Our radiation detector is carried by a wall robot and parked in a magazine. Design the plate that links the detector to its coupling and guides it in the magazine. One a year.

Zero is the coupling's axis. On one side sits the coupling, 98 across, with four M6 screws on a 70 circle, above, below and to both sides. They reach 8 into the plate. On the other side is a square neck block with 6.6 holes on a 52 square. Screws must pass from the coupling's side through plate and neck into the detector.

The magazine has two plastic rails with facing grooves, 10.4 wide. They lean 22.5° sideways, and above and below are meant along them. The groove floors are 116 apart and the lips 100. They run from 160 below the axis to 45 above it. The tool drops in from above, and the neck carries its weight there. The whole tool weighs up to 15 kg, with its centre 74 from the coupling's face.

The grooves fix two sizes. The plate is 10 thick and 115 wide, which gives 0.4 and 1 mm of play, so the tool slides in by hand and doesn't rattle much. Rolled plate sold as 10 can be over 0.4 too thick and would jam, so measure it before cutting and take a piece of 10.2 at the most. Each edge sits 7.5 behind its lip.

It reaches 155 below the axis and 55 above. The long lower end enters the grooves first and keeps the tool from tipping. The corners are rounded by 4 to find the way in.

The coupling covers the four neck screws, so these are countersunk flush. Between them lie four M6 threads for the coupling, with 8 of engagement. With the load 74 from the coupling's face, 150 N gives 11 Nm, or about 160 N on a screw.

Aluminium 6061-T6 saves weight on the wall. The plate is laser-cut, drilled and tumbled, which smooths the edges that run in plastic.

The part in build123d (millimetres):

```python
"""Detector plate."""

import math
from build123d import *

Z = Vector(0, 0, 1)
LOW = (Align.CENTER, Align.CENTER, Align.MIN)
CLEAR = {3: 3.4, 4: 4.5, 5: 5.5, 6: 6.6, 8: 9, 10: 11, 12: 13.5}  # clearance holes, ISO 273
SINK = 2.24  # countersink over thread size, ISO 10642


def ring_of(d, count, start=0, centre=(0, 0)):
    """Points on a bolt circle."""
    turns = [math.radians(start + 360 * k / count) for k in range(count)]
    return [(centre[0] + d / 2 * math.cos(t), centre[1] + d / 2 * math.sin(t)) for t in turns]


def grid(xs, ys):
    return [(x, y) for x in xs for y in ys]


def rect(x0, x1, y0, y1):
    return [(x0, y0), (x1, y0), (x1, y1), (x0, y1)]


CHANGER_BOLTS = ring_of(70, 4)
BAYS = [(-172, 20, 130), (-162, 865, 175)]  # middle, foot, distance of the tool rails
TOOL_T = 10
NECK_AT = 160
NECK_BOLTS, TOOL_LIP = grid((-26, 26), (-26, 26)), 7


def at(origin, z=Z, x=None):
    return Plane(origin, x_dir=x, z_dir=z).location


def rods(d, starts, way, length, mode=Mode.ADD):
    with Locations(*[at(p, way) for p in starts]):
        Cylinder(d / 2, length, align=LOW, mode=mode)


def drill(d, starts, way, depth):
    rods(d, starts, way, depth, Mode.SUBTRACT)


def countersink(m, starts, way, depth):
    with Locations(*[at(p, -way) for p in starts]):
        CounterSinkHole(CLEAR[m] / 2, SINK * m / 2, depth, 90)


def level(points, z):
    return [(x, y, z) for x, y in points]


def outline(corners, r=0, mode=Mode.ADD):
    """A polygon with rounded corners, in the sketch that is open."""
    face = Face(Wire.make_polygon(corners))
    face = face if face.normal_at().Z > 0 else Face(Wire.make_polygon(corners[::-1]))
    add(face.fillet_2d(r, face.vertices()) if r else face, mode=mode)


def plate(t, corners, holes=None, sunk=None, r=2, windows=()):
    """A flat plate from z = 0 to t. holes: points by diameter; sunk: points by screw size, countersunk from above."""
    with BuildPart() as p:
        with BuildSketch():
            outline(corners, r)
            for window in windows:
                outline(window, 10, Mode.SUBTRACT)
        extrude(amount=t)
        for d, points in (holes or {}).items():
            drill(d, level(points, 0), Z, t)
        for m, points in (sunk or {}).items():
            countersink(m, level(points, t), -Z, t)
    return p.part


bay = BAYS[0]

half = bay[2] / 2 - TOOL_LIP - 0.5

result = plate(TOOL_T, rect(-half, half, 5 - NECK_AT, 55), {6: CHANGER_BOLTS}, {6: NECK_BOLTS}, r=4)
```
